Three levers in a circuit breaker's drive turn on fixed pins between two 5 mm plates: the trip lever, the closing pawl and the holding pawl. One pin design should serve all three, 1800 a year.

The plates stand 62 mm apart and have Ø10 holes in line. Measured back from the front plate's inner face, the holding pawl lies at 4 to 14 mm, the closing pawl at 15 to 21 and the trip lever at 34 to 46. Each is bored Ø12, and loose tubes on the pin keep it in its place. The plates are closed over the pins at assembly and then screwed together.

The holding pawl sets the load. When the cam falls back onto it after a closing, we estimate a blow of up to 18 kN; the endurance test has yet to confirm this. Indoors, greased.

The blow decides this pin. Plate centres are 67 mm apart, and the holding pawl pushes 11.5 mm from the nearer one: 18 kN × 11.5 × 55.5/67 mm = 171 N m. In a Ø11.95 section that is about 1020 MPa, if the force is taken at the pawl's middle. Only a hardened alloy steel can bear it, so the pin is turned from 42CrMo4, hardened and ground. The margin is small and must be proved by test.

For the same reason the 62 mm between the plates is plain, without grooves or cross holes. A groove for a clip beside the pawl would cut into the most heavily bent part. The tubes do the locating, which also lets one pin serve levers in three different places.

The ends step down to Ø9.95 spigots, 5 mm long, which fit the plates' holes. The shoulders sit between the plates and hold the pin endways, so it needs no fasteners.

The part in build123d (millimetres):

```python
"""Trip pivot. Stands between the plates. It is plain, for the blows that it takes; a spacer on each side locates its lever. z runs from front to rear; the front plate's inner face is at z = 40."""

from build123d import *

def layer(start, thickness):
    return start, start + thickness


RUN = 0.05
FLOAT = 0.2
LEAD_IN = 1
FRONT_PLATE_Y, REAR_PLATE_Y = layer(35, 5), layer(102, 5)
BAY_Y = (FRONT_PLATE_Y[1], REAR_PLATE_Y[0])
PIN_D = 12
MOON_JOURNAL = 10


def outline(points, mode=Mode.ADD):
    """A polygon through the points, either way round."""
    points = [Vector(*p) for p in points]
    area = sum(a.X * b.Y - a.Y * b.X for a, b in zip(points, points[1:] + points[:1]))
    Polygon(*(points if area > 0 else points[::-1]), align=None, mode=mode)


def half_section(points):
    """A closed (radius, z) outline to revolve."""
    with BuildSketch(Plane.XZ) as section:
        outline(points)
    return section.sketch


def stepped(start, steps, bore=0, edge=0.5):
    """Half section of a shaft from z = start through steps of (diameter, up to z), with chamfered ends and a lead-in to each press seat."""
    points, z = [], start
    for k, (diameter, end) in enumerate(steps):
        before, behind = [LEAD_IN * (0 <= j < len(steps) and 0 < diameter - steps[j][0] < FLOAT) for j in (k - 1, k + 1)]
        points += [(diameter / 2, z + before), (diameter / 2, end - behind)]
        z = end
    (r0, z0), (r1, z1) = points[0], points[-1]
    if edge:
        points = [(r0 - edge, z0), (r0, z0 + edge), *points[1:-1], (r1, z1 - edge), (r1 - edge, z1)]
    return half_section([(bore / 2, z0), *points, (bore / 2, z1)])


def turned(section):
    with BuildPart() as piece:
        revolve(section, Axis.Z)
    return piece.part


spigot = MOON_JOURNAL - RUN

result = turned(stepped(FRONT_PLATE_Y[0], [(spigot, BAY_Y[0]), (PIN_D - RUN, BAY_Y[1]), (spigot, REAR_PLATE_Y[1])]))
```
